This pinion drives the output gear of a micro servo and turns on a fixed, hardened 0.8 mm pin. Heights are from the face of the gear that it rests on, z = 0; a fixed thrust face lies at z 4.7 mm.

It carries a wheel from z 0 to 0.7 mm. The wheel's bore is a 12-tooth form of module 0.15, 1.80 mm over the tips and opened to 1.6 mm between them. The output gear has 42 teeth of module 0.15, 20 degrees, shifted -0.4. It lies 4.07 mm away, from z 1.05 to 2.85 mm, and turns 3.5 times slower. A stop pin on the output sweeps past between z 3.2 and 4.2 mm, coming within 0.85 mm of our axis.

At stall the wheel brings in 14 mN m and the output teeth take 14 N. It runs greased. Quantity: 200,000 a year.

A ratio of 3.5 against 42 teeth gives 12 teeth. They are shifted +0.4 to match the output gear and come ready-formed on drawn C360 brass wire, which is turned to length.

The lower 0.7 mm is turned down to 1.83 mm over the tips. These stub teeth enter the wheel's bore and carry the torque, while the 0.03 mm press centres the wheel against a square shoulder. Full teeth run from z 0.7 to 2.9 mm and cover the output gear's whole face.

Above them a plain neck of 1.45 mm reaches z 4.6 mm, which leaves 0.1 mm to the thrust face. Its radius of 0.725 mm passes the stop pin by about 0.12 mm; full teeth, at 1.11 mm, would hit it. The bore is 0.83 mm, for 0.03 mm of running play, and is reamed after the wheel is pressed on, because that press closes it.

The model, in CadQuery:

```python
"""Fourth pinion."""

from math import acos, cos, pi, radians, sin, tan
import cadquery as cq

MODULE, PRESSURE_ANGLE, SHIFT, THINNING = 0.15, 20, 0.4, 0.01
PINION_ADDENDUM, WHEEL_ADDENDUM, PINION_DEDENDUM, WHEEL_DEDENDUM = 1, 1.25, 1.35, 1.25  # in modules
PINION_TEETH = 12
WHEEL_FACE = {1: 0.5, 2: 0.5, 3: 0.5, 4: 0.7}
TOOTHED = {1: 1.35, 2: 1.6, 3: 1.8, 4: 2.9}  # each pinion's length with its stub
NECK_D, NECK = {1: 1.35, 2: 1.45, 4: 1.45}, {1: 1.4, 2: 0.1, 3: 0, 4: 1.7}  # plain ends: 1 passes wheel 4, 2 carries gear 4, 4 passes the stop pin
PINION_BORE = {1: 0.83, 2: 0.83, 3: 1.03, 4: 0.83}  # reamed 0.03 over the bought pins and sensor shaft
STUB_D = 1.8
PRESS = 0.03
BREAK = 0.05


def polar(r, angle):
    return r * cos(angle), r * sin(angle)


def tip_diameter(teeth):
    return MODULE * (teeth + 2 * (PINION_ADDENDUM + SHIFT if teeth == PINION_TEETH else WHEEL_ADDENDUM - SHIFT))


def gear_plan(teeth):
    """Involute teeth with round roots, the first one on +x. Pinions are shifted out and wheels in by the same amount."""
    shift, dedendum = (SHIFT, PINION_DEDENDUM) if teeth == PINION_TEETH else (-SHIFT, WHEEL_DEDENDUM)
    pitch, tip, angle = MODULE * teeth / 2, tip_diameter(teeth) / 2, radians(PRESSURE_ANGLE)
    base, root = pitch * cos(angle), pitch + MODULE * (shift - dedendum)
    foot = max(base, root + 0.38 * MODULE)
    low = min(foot, root + MODULE / 2)

    def half(r):
        roll = acos(min(1, base / r))
        return (MODULE * (pi / 2 + 2 * shift * tan(angle)) - THINNING) / (2 * pitch) + tan(angle) - angle - tan(roll) + roll

    middle = foot + 0.45 * (tip - foot)
    plan = cq.Workplane("XY").moveTo(*polar(foot, -half(foot)))
    for k in range(teeth):
        here, beyond = 2 * pi * k / teeth, 2 * pi * (k + 1) / teeth
        start, end = here + half(foot), beyond - half(foot)
        plan = (
            plan.threePointArc(polar(middle, here - half(middle)), polar(tip, here - half(tip)))
            .threePointArc(polar(tip, here), polar(tip, here + half(tip)))
            .threePointArc(polar(middle, here + half(middle)), polar(foot, start))
        )
        if foot > low:
            plan = plan.lineTo(*polar(low, start))
        plan = plan.threePointArc(polar(root, (here + beyond) / 2), polar(low, end))
        if foot > low:
            plan = plan.lineTo(*polar(foot, end))
    return plan.close()


def turned(profile):
    """A solid of revolution about z from (diameter, z) corners."""
    points = [(0, profile[0][1]), *[(d / 2, z) for d, z in profile], (0, profile[-1][1])]
    return cq.Workplane("XZ").polyline(points).close().revolve(360, (0, 0), (0, 1))


def pinion_profile(n):
    """From z = 0 up: the stub that the wheel is pressed on, the shoulder, the teeth. Pinion 1 has its neck before the stub, 2 and 4 after the teeth."""
    stub, clear = STUB_D + PRESS, tip_diameter(PINION_TEETH) + 0.2
    toothed = [(stub - 3 * BREAK, 0), (stub, 2 * BREAK), (stub, WHEEL_FACE[n]), (clear, WHEEL_FACE[n]), (clear, TOOTHED[n])]
    if n == 1:
        return [(NECK_D[n], -NECK[n]), (NECK_D[n], 0), *toothed]
    return toothed + ([(NECK_D[n], TOOTHED[n]), (NECK_D[n], TOOTHED[n] + NECK[n])] if NECK[n] else [])


n = 4

result = (
    gear_plan(PINION_TEETH)
    .extrude(TOOTHED[n] + NECK[n], both=True)
    .intersect(turned(pinion_profile(n)))
    .faces(">Z")
    .workplane(origin=(0, 0, 0))
    .hole(PINION_BORE[n])
)
```
